A motor stands in a bay behind a window in the front cover. Close behind the motor, a heavy frame travels up and down. Line the bay so that no hand put through the window can reach the frame.

x is from the middle, y backward from the cover's face, z from the base's top, in mm:
- Window: x ±66, up to z 228; the cover is 1.5 thick.
- Motor: 39 across, centred on y 18, top at z 201.
- Motor stand: x ±39, up to z 104, back face at y 41; feet out to x ±50, 6 high. It slides 2 each way in y. A belt leaves it backward, within its width; its front, sides and top are closed.
- Frame: front face at y 45. Its two ribs, inner faces at x ±72.5, reach forward to y 8 and down to z 20.
- Base: M3 threads at x ±76, y 14 and 32.

The liner goes on from above, over the finished motor stand. 150 a year.

There are 7.5 mm between the motor's back and the moving frame, so the wall between them has to be thin sheet. I use 1 mm stainless 304, laser-cut and folded to a channel 137 mm wide and 38 mm deep, open to the front.

Its back wall stands 3.5 mm behind the motor and 3 mm before the frame. The flanks pass 4 mm inside the ribs. Their front edges end 2.5 mm behind the cover, too narrow for a finger. A roof folded forward from the back wall, at z 235, closes the bay above the window.

The back wall has a notch open at the foot, 80 mm wide and widening to 102 mm at the stand's feet. It lets the liner drop over the stand, lets the stand slide, and lets the belt out.

Two feet turn outward onto the base, with two M3 screws each. The heads stay 17 mm below the ribs' lowest point.

The part in build123d (millimetres):

```python
"""Bay liner. Lines and roofs the motor's bay, so that no hand reaches the moving frame through the cover's window.

Drawn with the rear face of its back wall on y = 0 and y forward; z = 0 lies 2 mm above the base's top.
liner_at turns it round and puts it in its place in the machine, where z counts from the base's underside, 12 mm below its top."""

import math
from typing import NamedTuple
from build123d import *

UP, DOWN, LEFT, RIGHT, FRONT, BACK = (0, 0, 1), (0, 0, -1), (-1, 0, 0), (1, 0, 0), (0, -1, 0), (0, 1, 0)
SIDES = (-1, 1)
ON = (Align.CENTER, Align.CENTER, Align.MIN)
CLEARANCE = {3: 3.4, 4: 4.5, 5: 5.5, 6: 6.6}
COUNTERBORE = {3: 6.5, 4: 8, 5: 10, 6: 11}
WASHER = {3: (7, 3.2, 0.5), 4: (9, 4.3, 0.8), 5: (10, 5.3, 1)}  # ISO 7089: outside, bore, thickness
toothed_t = 0.4
stroke = 260
thin_sheet, sheet = 1, 1.5
fine_r = 1
run_out = 10  # an open notch is drawn this far past the edge
base_w, base_t = 205, 12
prong_out = 57
column_y = 71
column_t = 15
column_top = 435
column_back = column_y + column_t
ear_z = 406
column_rib_x, column_rib_t, column_rib_d = 64, 12, 54
column_side, rear_y = column_rib_x + column_rib_t / 2, column_back + column_rib_d
top_plate_t = 12
top_plate_float = 0.8  # each way on its screws, to set the ball screw parallel to the rails
column_mid = column_y + column_t / 2
column_screw_x, column_screw_ys, column_screw_zs = 38, (100, 128), range(40, 401, 120)
top_screw_x, top_screw_y = 45, 120
rail_x, block_holes = 77.5, 20
rail_l = 420
rail_z = 14
rail_end = 10
rail_pitch = 25
rail_grip = 3.5
shoulder = 2
rail_y = column_y + shoulder
block_zs = (315, 395)
axis_y = 105
housing_z = 66
housing_h = 21
shim_t = 0.5  # in front of the housing; picked from 0.3 to 0.8 at assembly, to bring the screw's foot under the nut
housing_front = column_back + shim_t
housing_d = 2 * (axis_y - housing_front)
housing_screw_x = 24
housing_grip = 24
cap_t = 4
cap_circle = 29
cap_gap = 0.7  # under the flange, so that the spigot clamps two outer rings that are each 0.25 under size
nut_z = 376
flange_t = 10
flange_circle = 32
nut_bracket_screw_x, nut_bracket_screw_zs = 15, (386, 402)
brake_h = 14
brake_circle = 42
brake_z = column_top + top_plate_t
dust_cap_h = 25
dust_cap_circle = 58
motor_y = 18
stand_w = 78
stand_d = 46
stand_top = 116
motor_plate_t = 5
leg_t = 8
foot_w = 11
foot_t = 6
leg_x, motor_plate_z = (stand_w - leg_t) / 2, stand_top - motor_plate_t
foot_screw_x, stand_screw_y = 44, 16.5
stand_front = motor_y - stand_d / 2
stand_cover_zs = (34, 100)
liner_w, liner_d, liner_z1 = 137, 38, 245
liner_z0, liner_notch_z, liner_gap = base_t + 2 * thin_sheet, 118.5, 1  # the stand slides in its notch
liner_foot_w, liner_foot_ys, liner_screw_x, liner_screw_ys = 14, (4, 34), 76, (14, 32)
liner_roof_w = 131  # folded between the flanges
neck_h = 11
motor_z = stand_top + neck_h
motor_circle = 22
shaft_block_screw_y = 14
shaft_block_screw_z = 70
well_z = 83
retainer_screw_x = 13
frame_w, frame_t, frame_y, frame_top = 190, 15, 45, 765
frame_back, frame_mid = frame_y + frame_t, frame_y + frame_t / 2
frame_rib_screw_zs = range(355, 736, 95)
shield_x = 67.5
shield_zs = (432, 565, 698)
flag_z = 338
flag_h = 28
flag_screw_zs = (368, 392)
sub_plate_screw_xs = (69, 87)
sub_plate_screw_y = 30
level_r = 114
level_angles = (270, 30, 150)
level_l = 35
level_head = 6.4
pull_sunk = 5  # a pull screw inside each levelling screw draws the platform onto it
seat_floor = 2
platform_t = 8
platform_z = 790
platform_top = platform_z + platform_t
apron_screw_x, apron_screw_ys = 98, (0, 92)
guide_h = 10
h_bar_w = 5
groove_play = 0.05
groove_adjust, guide_adjust = 0.5, 0.75  # each way
guide_front_screw, guide_rear_screw, guide_front_grip = (79, -12), (80, 12), 5
groove_w = h_bar_w + groove_play
centre_screw_x, centre_screw_y, centre_grip = 18, 6, 3.5  # y: from the groove's flank
centre_recess = 1.5
button_x = 35
holder_h = 23
holder_screw_y = 13
sensor_t = 7
sensor_holes = 19
sensor_hole_y = 11.5
beam_x, beam_y = (frame_w + sheet) / 2, 94
limit_trip = 1.5  # the limits trip this far beyond the stroke
home_z, bottom_z = flag_z + flag_h, flag_z - stroke
travel_beams = [(-1, home_z, 0), (1, home_z, limit_trip), (1, bottom_z, -limit_trip)]  # side, height, setting: home, upper limit, lower limit
ledge_t = 5
ledge_screws = (12.5, 20.5)
bar_x = 147
bar_y = 127.5
bar_w = 20
bar_z1 = 762
standoff_zs = (319, 399)
top_block_h = 43
top_block_screw_y = 6
ear_screw_y = 79
skirt_screw_ys, skirt_screw_z = (36, ear_screw_y), 7
rear_cover_zs = (40, 230, 420)
bracket_w = 2 * (prong_out + sheet)
bracket_y = -22
opening_zs = ((33, 93), (115, 187))
bracket_screw_ys = (-14, -3)
amplifier_z = 222.5
amplifier_holes = (-2, 16)
post_y = -14
post_z = 120
post_l = 31.5
post_end = bracket_w / 2 + post_l
p_clip_t = 2
lug_x = -60
lug_y = 26
lug_t = 0.8
table_lug_x, table_lug_y = 8, 146
small_ferrite_d = 19
case_rounding = 0.4
front_ferrite_y = -122
tie_ear_y = 9
tie_ear_t = 2
board_t = 1.6
board_holes = 90
guard_t = 2
pillar_l = 15
board_z = 15  # the height of its feet
board_x, board_reach, board_turn = 4, 55, 39  # reach: from the sill that it lies on to its middle
board_top = board_z + board_t
guard_z = board_top + pillar_l
board_earth = (17, -14)
liner_at = Pos(0, stand_front + stand_d + thin_sheet, liner_z0) * Rot(Z=180)
centre_bars_at = [Pos(0, axis_y + s * groove_w / 2, platform_top) * Rot(Z=90 - 90 * s) for s in SIDES]
earth_at = Pos(lug_x, lug_y, base_t) * Rot(Z=-90)
table_earth_at = Pos(table_lug_x, table_lug_y, platform_z) * Rot(X=180)
bracket_tie_at = Pos(-bracket_w / 2, post_y + tie_ear_y, post_z) * Rot(Y=-90)
bracket_nut_at = bracket_tie_at * Pos(0, -tie_ear_y, -sheet) * Rot(X=180)
sill_z, case_r = opening_zs[0][0], case_rounding * small_ferrite_d
board_run, board_rise = bracket_y - (front_ferrite_y - small_ferrite_d / 2 + case_r), sill_z - (small_ferrite_d - case_r)
board_lean = math.degrees(math.atan2(board_rise, board_run) - math.asin(case_r / math.hypot(board_run, board_rise)))
board_at = Pos(board_x, bracket_y, sill_z) * Rot(X=board_lean) * Pos(0, -board_reach, -board_z) * Rot(Z=board_turn)
board_earth_at = board_at * Pos(*board_earth, board_z) * Rot(X=180)
board_nut_at = board_earth_at * Pos(Z=2 * lug_t + toothed_t)


def facing(point, way):
    """A place whose z axis points along way."""
    return Location(Plane(origin=point, z_dir=way))


def circle_of(y, z, diameter, angles):
    return [(diameter / 2 * math.cos(math.radians(a)), y + diameter / 2 * math.sin(math.radians(a)), z) for a in angles]


def row(way, points):
    return [facing(p, way) for p in points]


def pairs(way, points):
    """Each point and its mirror image across x = 0, the left ones first."""
    return [facing((s * x, y, z), (s * way[0], way[1], way[2])) for s in SIDES for x, y, z in points]


class Screws(NamedTuple):
    """A screwed joint. The places lie on the tapped face and point toward the heads; grip lies under a head, sunk is its counterbore.
    With adjust, the holes let the piece be set so far each way."""
    standard: str
    m: int
    length: int
    places: list
    grip: float
    sunk: float = 0
    adjust: float = 0

    @property
    def clearance(self):
        return self.m + 2 * self.adjust if self.adjust else CLEARANCE[self.m]

    @property
    def heads(self):
        return [place * Pos(Z=self.grip) for place in self.places]


CAP, BUTTON = "ISO4762", "ISO7380"
DIAGONALS = (45, 135, 225, 315)
rail_holes = range(rail_end, rail_l, rail_pitch)
block_pattern = [(u * block_holes / 2, v * block_holes / 2) for u in SIDES for v in SIDES]
board_pattern = [(u * board_holes / 2, v * board_holes / 2) for u in SIDES for v in SIDES]
travel_sensors_at = [Pos(s * beam_x, beam_y, z + setting - sensor_t / 2) for s, z, setting in travel_beams]
seats_at = [Pos(p) for p in circle_of(axis_y, platform_z, 2 * level_r, level_angles)]
post_at = Pos(bracket_w / 2, post_y, post_z) * Rot(Y=90)
screws = {
    "Column screw": Screws(CAP, 5, 16, pairs(DOWN, [(column_screw_x, column_mid, base_t), *[(column_rib_x, y, base_t) for y in (column_mid, *column_screw_ys)]]), 6, 6),
    "Column rib screw": Screws(CAP, 5, 20, pairs(FRONT, [(column_rib_x, column_back, z) for z in column_screw_zs]), 9, 6),
    "Top plate screw": Screws(CAP, 5, 25, pairs(UP, [(top_screw_x, column_mid, column_top), (column_rib_x, top_screw_y, column_top)]),
                              top_plate_t + WASHER[5][2], adjust=top_plate_float),
    "Rail screw": Screws(CAP, 3, 10, pairs(FRONT, [(rail_x, rail_y, rail_z + z) for z in rail_holes]), rail_grip),
    "Housing screw": Screws(CAP, 6, 35, pairs(BACK, [(housing_screw_x, column_back, housing_z + housing_h / 2)]), housing_grip, shim_t + housing_d - housing_grip),
    "Cap screw": Screws(CAP, 3, 10, row(UP, circle_of(axis_y, housing_z + housing_h, cap_circle, DIAGONALS)), cap_gap + cap_t),
    "Dust cap screw": Screws(CAP, 3, 30, row(UP, circle_of(axis_y, brake_z, dust_cap_circle, DIAGONALS)), dust_cap_h),
    "Ball nut screw": Screws(CAP, 4, 20, row(DOWN, circle_of(axis_y, nut_z, flange_circle, (30, 150, 210, 330))), flange_t),
    "Brake screw": Screws(CAP, 3, 20, row(UP, circle_of(axis_y, brake_z, brake_circle, (30, 150, 270))), brake_h),
    "Foot screw": Screws(CAP, 4, 16, pairs(UP, [(foot_screw_x, motor_y + s * stand_screw_y, base_t) for s in SIDES]), foot_t + WASHER[4][2]),
    "Shaft block screw": Screws(CAP, 4, 12, pairs(RIGHT, [(leg_x - leg_t / 2, motor_y + s * shaft_block_screw_y, shaft_block_screw_z) for s in SIDES]), 3.5, 4.5),
    "Retainer screw": Screws(BUTTON, 3, 8, pairs(UP, [(retainer_screw_x, motor_y, well_z)]), sheet),
    "Motor plate screw": Screws(CAP, 3, 10, pairs(UP, [(leg_x, motor_y + s * stand_screw_y, motor_plate_z) for s in SIDES]), motor_plate_t + WASHER[3][2]),
    "Motor screw": Screws(CAP, 3, 20, row(DOWN, circle_of(motor_y, motor_z, motor_circle, DIAGONALS)), neck_h + motor_plate_t),
    "Stand cover screw": Screws(BUTTON, 3, 6, pairs(FRONT, [(leg_x, stand_front, z) for z in stand_cover_zs]), thin_sheet),
    "Liner screw": Screws(BUTTON, 3, 8, pairs(UP, [(liner_screw_x, y, base_t) for y in liner_screw_ys]), thin_sheet),
    "Guide block screw": Screws(CAP, 3, 14, pairs(FRONT, [(rail_x + u, frame_back, z + v) for z in block_zs for u, v in block_pattern]), 11, 4),
    "Nut bracket screw": Screws(CAP, 4, 20, pairs(FRONT, [(nut_bracket_screw_x, frame_back, z) for z in nut_bracket_screw_zs]), 10.5, 4.5),
    "Frame rib screw": Screws(CAP, 4, 20, pairs(BACK, [(rail_x, frame_y, z) for z in frame_rib_screw_zs]), 10.5, 4.5),
    "Shield screw": Screws(BUTTON, 3, 8, pairs(BACK, [(shield_x, frame_back, z) for z in shield_zs]), thin_sheet),
    "Flag screw": Screws(CAP, 4, 8, pairs(RIGHT, [(frame_w / 2, frame_mid, z) for z in flag_screw_zs]), sheet),
    "Sub-plate screw": Screws(CAP, 5, 16, pairs(UP, [*[(x, frame_mid, frame_top) for x in sub_plate_screw_xs], (rail_x, sub_plate_screw_y, frame_top)]), 6, 6),
    "Pull screw": Screws(CAP, 4, 45, row(DOWN, [at.position for at in seats_at]), seat_floor + level_l + level_head - pull_sunk, pull_sunk),
    "Apron screw": Screws(BUTTON, 4, 8, pairs(DOWN, [(apron_screw_x, y, platform_z) for y in apron_screw_ys]), thin_sheet),
    "Guide front screw": Screws(CAP, 4, 12, pairs(UP, [(*guide_front_screw, platform_top)]), guide_front_grip + WASHER[4][2], adjust=guide_adjust),
    "Guide rear screw": Screws(BUTTON, 4, 18, pairs(UP, [(*guide_rear_screw, platform_top)]), guide_h + WASHER[4][2], adjust=guide_adjust),
    "Centre bar screw": Screws(BUTTON, 3, 12, [at * Pos(s * centre_screw_x, centre_screw_y, -centre_recess) for at in centre_bars_at for s in SIDES],
                               centre_recess + centre_grip + WASHER[3][2], adjust=groove_adjust),
    "Holder screw": Screws(CAP, 3, 20, row(DOWN, [(button_x + s * sensor_holes / 2, axis_y - holder_screw_y, platform_z) for s in SIDES]), 14, holder_h - 14),
    "Presence sensor screw": Screws(CAP, 3, 12, row(DOWN, [(button_x + s * sensor_holes / 2, axis_y + sensor_hole_y, platform_z - holder_h) for s in SIDES]), sensor_t),
    "Travel sensor screw": Screws(CAP, 3, 12, [at * Pos(s * sensor_holes / 2, sensor_hole_y) for at in travel_sensors_at for s in SIDES], sensor_t),
    "Sensor bracket screw": Screws(CAP, 3, 12, [facing((s * column_side, beam_y + sensor_hole_y, z - sensor_t / 2 - drop), (s, 0, 0))
                                                for s, z, _ in travel_beams for drop in ledge_screws], ledge_t),
    "Side bar screw": Screws(CAP, 6, 25, pairs(RIGHT, [(bar_x - bar_w / 2, bar_y, z) for z in standoff_zs]), 13, 7),
    "Top block screw": Screws(CAP, 4, 40, pairs(UP, [(bar_x, bar_y + s * top_block_screw_y, bar_z1) for s in SIDES]), 30, top_block_h - 30),
    "Front cover screw": Screws(BUTTON, 3, 8, pairs(RIGHT, [(base_w / 2, ear_screw_y, ear_z), *[(base_w / 2, y, skirt_screw_z) for y in skirt_screw_ys]]), sheet),
    "Rear cover screw": Screws(BUTTON, 3, 6, pairs(BACK, [(column_rib_x, rear_y, z) for z in rear_cover_zs]), thin_sheet),
    "Board bracket screw": Screws(CAP, 3, 8, pairs(RIGHT, [(prong_out, y, base_t / 2) for y in bracket_screw_ys]), sheet),
    "Amplifier screw": Screws(BUTTON, 3, 8, row(BACK, [(x, bracket_y, amplifier_z) for x in amplifier_holes]), sheet),
    "Cord post screw": Screws(BUTTON, 3, 8, row(LEFT, [post_at.position]), sheet),
    "Cord clip screw": Screws(BUTTON, 3, 8, row(RIGHT, [(post_end, post_y, post_z)]), p_clip_t),
    "Bracket tie screw": Screws(BUTTON, 3, 8, [bracket_nut_at * Rot(X=180)], sheet + tie_ear_t),
    "Earth screw": Screws(CAP, 3, 8, [earth_at], toothed_t + lug_t),  # its seat and thread are masked in anodising
    "Table earth screw": Screws(CAP, 3, 8, [table_earth_at], toothed_t + lug_t),  # masked likewise
    "Board earth screw": Screws(BUTTON, 3, 8, [board_nut_at * Rot(X=180)], board_t + 2 * lug_t + toothed_t),
    "Board screw": Screws(BUTTON, 3, 6, [board_at * Pos(x, y) * Rot(X=180) for x, y in board_pattern], 0),  # kept in its feet while the board is off the bracket
    "Guard screw": Screws(BUTTON, 3, 6, [board_at * Pos(x, y, guard_z) for x, y in board_pattern], guard_t),
}


def span(u0, u1, v0, v1, radius=0, mode=Mode.ADD):
    """A rectangle between four edges, in the open sketch."""
    with Locations(((u0 + u1) / 2, (v0 + v1) / 2)):
        if radius:
            RectangleRounded(abs(u1 - u0), abs(v1 - v0), radius, mode=mode)
        else:
            Rectangle(abs(u1 - u0), abs(v1 - v0), mode=mode)


def centred(width, v0, v1, radius=0, mode=Mode.ADD):
    span(-width / 2, width / 2, v0, v1, radius, mode)


def rod(diameter, z0, z1, mode=Mode.ADD):
    with Locations((0, 0, z0)):
        Cylinder(diameter / 2, z1 - z0, align=ON, mode=mode)


def bore(diameter, z0, z1):
    rod(diameter, z0, z1, Mode.SUBTRACT)


def clear_holes(at, *joints):
    """The clearance holes and counterbores of those joints, in a piece that stands at at."""
    for joint in map(screws.get, joints):
        with Locations([at.inverse() * place for place in joint.places]):
            bore(joint.clearance, 0, joint.grip)
            if joint.sunk:
                bore(COUNTERBORE[joint.m], joint.grip, joint.grip + joint.sunk)


def channel(width, depth, t):
    """The section of a folded channel: web on y = 0, flanges toward +y, inside radius one thickness."""
    with BuildSketch() as section:
        centred(width, 0, 2 * depth, 2 * t)
        centred(width - 2 * t, t, 2 * depth - t, t, Mode.SUBTRACT)
        centred(width, depth, 2 * depth, mode=Mode.SUBTRACT)
    return section.sketch


def angle(length, drop, t):
    """The section of a folded angle: outer corner on the origin, one leg along +u, one along -v."""
    with BuildSketch() as section:
        span(0, 2 * length, -2 * drop, 0, 2 * t)
        span(t, 2 * length - t, t - 2 * drop, -t, t, Mode.SUBTRACT)
        span(0, length, -drop, 0, mode=Mode.INTERSECT)
    return section.sketch


height, (foot_back, foot_front) = liner_z1 - liner_z0, liner_foot_ys
with BuildPart() as part:
    foot = Plane((liner_w / 2 - thin_sheet, foot_back, base_t - liner_z0), x_dir=RIGHT, z_dir=BACK) * angle(liner_foot_w, liner_foot_w, thin_sheet)
    mirror(extrude(foot, foot_front - foot_back), Plane.YZ)  # two feet stand on the base plate
    extrude(channel(liner_w, liner_d, thin_sheet), height)
    extrude(Plane.YZ * Pos(0, height + 2 * thin_sheet) * angle(liner_d, liner_d, thin_sheet), liner_roof_w / 2, both=True)
    with BuildSketch(Plane.XZ):
        centred(stand_w + 2 * liner_gap, -run_out, liner_notch_z - liner_z0, fine_r)
        centred(stand_w + 2 * (foot_w + liner_gap), -run_out, base_t + foot_t + liner_gap - liner_z0, fine_r)
    extrude(amount=-thin_sheet, mode=Mode.SUBTRACT)
    clear_holes(liner_at, "Liner screw")

result = part.part
```
